Users tighten a machine vise with this handle, often hard and with oily hands. It hinges in a fork on the end of the screw; lengths are from the hinge axis.

- The hand needs a lever of about 150 mm and may pull with 360 N, square to the handle and along the hinge pin.
- The fork is 14 mm wide, with a 7.95 mm pin through it.
- The fork's root is 9.75 mm from the hinge, and the screw's end 9.5 mm, with a face 10.5 mm across. The fork slides onto the screw's hexagon, and only the handle's end stops it from going further.
- The handle swings a little over half a turn in the fork. It stops when its sides, 9 mm either side of the centre line, meet the edges of the fork's root.
- It gets dropped and knocked. 5,000 are needed a year.

A cast handle gives grip, bar and hinge in one piece, and ductile iron survives being dropped where grey iron could snap.

The hinge end is a tongue milled to 13.8 mm, which leaves 0.2 mm of play in the fork. Its end is round with a 9 mm radius, so it clears the screw by 0.5 mm for most of the swing. At the stops the handle leans 3.5° past square, and its side clears the screw by only 0.16 mm. If the fork is pushed on until the handle touches the screw, the handle still swings, and at the stops its side pushes the fork back by 0.3 mm. The sides run straight to about 14 mm from the hinge and form the stops; the tongue ends at 15 mm.

From there a round bar tapers from about 16.5 to 13 mm, following the bending moment. Just outside the tongue the stress is 360 x 135 / 441 = 110 MPa, about a third of the iron's yield. Just inside, where the flats cut the bar to 13.8 mm, it is highest: 360 x 135 / 395 = 123 MPa, still under 40% of yield.

The hand holds a 27 mm ball centred at 150 mm. It is cast lying down, then milled, reamed to 8 mm, tumbled smooth and painted. The tongue and the hole are masked, as paint would take up the pin's 0.05 mm of play.

The part in CadQuery (millimetres):

```python
"""Handle."""

import cadquery as cq

pin_d = 8
fork_w = 14
fork_play = 0.2
handle_l = 150
ball_d = 27
bar_d = 17
bar_tip_d = 12.5
eye_r, eye_l, eye_stock = 9, 14.5, 1.5
flat_l = eye_l + 0.5


def handle_casting():
    """The origin is on the hinge; the bar stands along +Z."""
    r = eye_r + eye_stock
    eye = (
        cq.Workplane("XZ")
        .moveTo(-r, 0)
        .threePointArc((0, -r), (r, 0))
        .lineTo(r, eye_l - 3)
        .tangentArcPoint((-3, 3))
        .lineTo(-r + 3, eye_l)
        .tangentArcPoint((-3, -3))
        .close()
        .extrude(bar_d / 2 + 0.2, both=True, taper=2)
    )
    handle = (
        cq.Workplane("XZ")
        .polyline([(0, eye_l - 2), (bar_d / 2 - 0.2, eye_l - 2), (bar_tip_d / 2, handle_l), (0, handle_l)])
        .close()
        .revolve(360, (0, 0, 0), (0, 1, 0))
        .union(cq.Workplane("XY", origin=(0, 0, handle_l)).sphere(ball_d / 2))
    )
    # the neck, where the bar runs into the ball
    neck = (0, 0, handle_l - ball_d / 2 + 1.5)
    handle = handle.edges(cq.selectors.NearestToPointSelector(neck)).fillet(3)
    return handle.union(eye)


flats = (
    cq.Workplane("YZ")
    .rarray(fork_w - fork_play + bar_d, 1, 2, 1)
    .rect(bar_d, 2 * flat_l)
    .extrude(bar_d, both=True)
)
outline = (
    cq.Workplane("XZ")
    .moveTo(eye_r, flat_l)
    .lineTo(eye_r, 0)
    .threePointArc((0, -eye_r), (-eye_r, 0))
    .lineTo(-eye_r, flat_l)
    .lineTo(-bar_d, flat_l)
    .lineTo(-bar_d, -flat_l)
    .lineTo(bar_d, -flat_l)
    .lineTo(bar_d, flat_l)
    .close()
    .extrude(bar_d, both=True)
)
pin_hole = cq.Workplane("XZ").circle(pin_d / 2).extrude(bar_d / 2, both=True)

result = handle_casting().cut(flats).cut(outline).cut(pin_hole)
```
